Positions run from the drive end.
- Core of a screw that carries salt flux through a tube of 54 mm bore, at up to 70 rpm.
- 0 to 23 mm: coupling hub, bore 17 mm, for a 5 x 5 x 20 mm key.
- 28 to 38 mm: ball bearing of 17 mm bore. It also takes the thrust, which is toward the drive end.
- 43 to 50 and 614 to 621 mm: lip seals for a 20 mm shaft; the second one's lip touches at 616 mm.
- 621 to 637 mm: dry flanged bush, 16 mm bore, which must take no thrust.
- Bought flighting for a 20 mm core: 70 to 550 and 578 to 608 mm.
- Torque: 28 N m rated, 42 N m at a jam.
- Hot, corrosive dust; the shaft grows with heat.
- 60 a year.

Salt flux rusts plain steel, and the flighting has to be welded on, so the shaft is 304 stainless. Most of it is bright bar left at 20 mm, the size that flighting and both seals want. Only the ends are turned.

At the drive end it steps down to 17 mm. The hub's part is slightly undersize to slide; the bearing's seat is ground 0.01 mm over for a tight ring. The shoulder at 38 mm rests on the bearing and passes the thrust into it.

The far journal is 15.88 mm, loose enough for a dry bush. Its shoulder stops at 619 mm, 2 mm before the bush's flange, so the shaft can lengthen without pushing on it. The seal's lip still runs on the full 20 mm. The shaft ends at 636 mm.

A jam puts 42 / 0.0085 = 4.9 kN on the key. The keyway's straight side is 15 mm long and 2.6 mm deep at its edge, so it sees about 125 MPa.

The model, in CadQuery:

```python
"""Auger shaft."""

import cadquery as cq

SLIP, PRESS = 0.03, 0.01  # taken off a shaft that slides into an H7 bore; added to a ground bearing journal (k6)
AUGER_KEY = (5, 5, 20, 3)  # w, h, long, depth: DIN 6885 A
TUBE_X = 542
TUBE_L = 590
END_T = 12
AUGER_D = 20
AUGER_BEARING = (17, 35, 10)
BUSH = (16, 22, 16)
HOUSING_LIP = 3
HOUSING_SPIGOT = 14
END_SOCKET = 11
BUSH_PLAY = 0.12
BUSH_GAP = 2
COUPLING_X = 498
COUPLING_HUB = 23
COUPLING_JAW = 14
AUGER_X, AUGER_END = COUPLING_X + COUPLING_JAW / 2, TUBE_X + TUBE_L + END_T - 3
AUGER_BEARING_X = TUBE_X - END_T + HOUSING_LIP
BUSH_X = TUBE_X + TUBE_L - HOUSING_SPIGOT + END_SOCKET


def turned(outline):
    """Revolves an outline of (diameter, z) about z."""
    return cq.Workplane("XZ").polyline([(d / 2, z) for d, z in outline]).close().revolve(360, (0, 0), (0, 1))


def keyway(key, d, z):
    """A closed keyway in the +y side of a shaft along z."""
    w, h, long, depth = key
    plane = cq.Plane(origin=(0, d / 2 - depth, z), xDir=(0, 0, 1), normal=(0, 1, 0))
    return cq.Workplane(plane).slot2D(long, w).extrude(h)


def stepped(*steps, edge=1):
    """The outline of a shaft from steps of (diameter, from, to), with a lead-in at each end and shoulder."""
    outline = []
    for k, (d, z0, z1) in enumerate(steps):
        before, after = steps[k - 1][0] if k else 0, steps[k + 1][0] if k + 1 < len(steps) else 0
        outline += [(d - 2 * edge, z0), (d, z0 + edge)] if before < d - 2 * edge else [(d, z0)]
        outline += [(d, z1 - edge), (d - 2 * edge, z1)] if after < d - 2 * edge else [(d, z1)]
    return outline


def solid_shaft(outline):
    return turned([(0, outline[0][1]), *outline, (0, outline[-1][1])])


BUSH_FLANGE = 3
AUGER_SHAFT = stepped(
    (AUGER_BEARING[0] - SLIP, 0, AUGER_BEARING_X - 4 - AUGER_X),
    (AUGER_BEARING[0] + PRESS, AUGER_BEARING_X - 3 - AUGER_X, AUGER_BEARING_X + AUGER_BEARING[2] - AUGER_X),
    (AUGER_D, AUGER_BEARING_X + AUGER_BEARING[2] - AUGER_X, BUSH_X - BUSH_FLANGE - BUSH_GAP - AUGER_X),
    (BUSH[0] - BUSH_PLAY, BUSH_X - BUSH_FLANGE - BUSH_GAP - AUGER_X, AUGER_END - AUGER_X),
    edge=0.5,
)
AUGER_KEYWAY = (AUGER_KEY, AUGER_BEARING[0], COUPLING_HUB / 2)

result = solid_shaft(AUGER_SHAFT).cut(keyway(*AUGER_KEYWAY))
```
